- Job: close the cable window under a wall-mounted panel board and take the glands of its 20 outgoing cables.
- Datum: the window's centre, x to the right, y toward the wall.
- Window: 466 × 76, in sheet 1.5 thick. The plate lies against the underside, which is flat for 258 to each side and 62 to front and back.
- M4 threads in the underside: x = −214, 0 and 214 at y = ±50; x = ±245 at y = ±18.
- Glands: ten M20 (hole 20.4) and ten M25 (hole 25.4). The electrician opens only the holes needed, with a hammer, from below.
- Unused holes stay shut to a 2.5 mm probe.
- The plate must be earthed through its screws.
- Indoors, dry. 1,500 a year.

Twenty gland holes, any of which may stay shut, ask for knockouts. A turret punch makes them in flat mild steel, 1.5 thick, without a tool for the whole plate. Powder coating is enough in a dry room.

Twenty holes at 45 pitch in one row would be about 880 long, so there are two rows of ten. A row of M25 holes spans 9 × 45 + 25.4 = 430 and fits the 466 window. The M20 row lies 16 toward the wall and the M25 row 19 toward the front, which leaves 12 of steel between them.

Each disc is pushed 1.2 into the window and sheared round, except at three tabs 4 wide and 0.3 thick. A tab parts at about 4 × 0.3 × 250 MPa = 300 N, which a hammer tap gives. The slit is 0.1 wide, far below the probe.

At 506 × 116 the plate overlaps the window by 20 all round. Its ten 5 mm holes sit 8 from the edge. Serrated washers under the screw heads cut through the powder and earth it.

CAD program (FreeCAD, mm):

```python
"""Gland plate."""

import FreeCAD as App
import Part
from FreeCAD import Vector

T = 1.5
GLAND_PLATE = (506, 116)
GLAND_SCREWS = [(x, z) for x in (-214, 0, 214) for z in (-50, 50)]
GLAND_SCREWS += [(x, z) for x in (-245, 245) for z in (-18, 18)]
GLAND_HOLE = 5
KNOCKOUT_H, KNOCKOUT_SLIT, KNOCKOUT_TAB, KNOCKOUT_TABS = 1.2, 0.1, 4, 3
LOAD_ROWS, LOAD_PITCH, LOAD_COLUMNS = {20.4: 16, 25.4: -19}, 45, 10  # gland holes M20 and M25, one a way
LOAD_KNOCKOUTS = {d: [((k - (LOAD_COLUMNS - 1) / 2) * LOAD_PITCH, y) for k in range(LOAD_COLUMNS)] for d, y in LOAD_ROWS.items()}
UP = Vector(0, 0, 1)


def with_knockouts(sheet, d, places):
    height = T + KNOCKOUT_H
    ring = Part.makeCylinder((d + KNOCKOUT_SLIT) / 2, height)
    ring = ring.cut(Part.makeCylinder((d - KNOCKOUT_SLIT) / 2, height))
    tab = Part.makeBox(T, KNOCKOUT_TAB, height, Vector((d - T) / 2, -KNOCKOUT_TAB / 2, 0))
    tabs = [tab.rotated(Vector(), UP, k * 360 / KNOCKOUT_TABS) for k in range(KNOCKOUT_TABS)]
    slits = ring.cut(tabs).rotated(Vector(), UP, 90)

    discs = [Part.makeCylinder(d / 2, T, Vector(x, y, KNOCKOUT_H)) for x, y in places]
    recesses = [Part.makeCylinder(d / 2, KNOCKOUT_H, Vector(x, y, 0)) for x, y in places]
    punched = sheet.fuse(discs).cut(recesses)
    punched = punched.cut([slits.translated(Vector(x, y, 0)) for x, y in places])
    return punched.removeSplitter()


length, width = GLAND_PLATE
plate = Part.makeBox(length, width, T, Vector(-length / 2, -width / 2, 0))
plate = plate.cut([Part.makeCylinder(GLAND_HOLE / 2, T, Vector(x, y, 0)) for x, y in GLAND_SCREWS])
punched = plate
for d, row in LOAD_KNOCKOUTS.items():
    punched = with_knockouts(punched, d, row)

result = punched
Part.show(result)
```
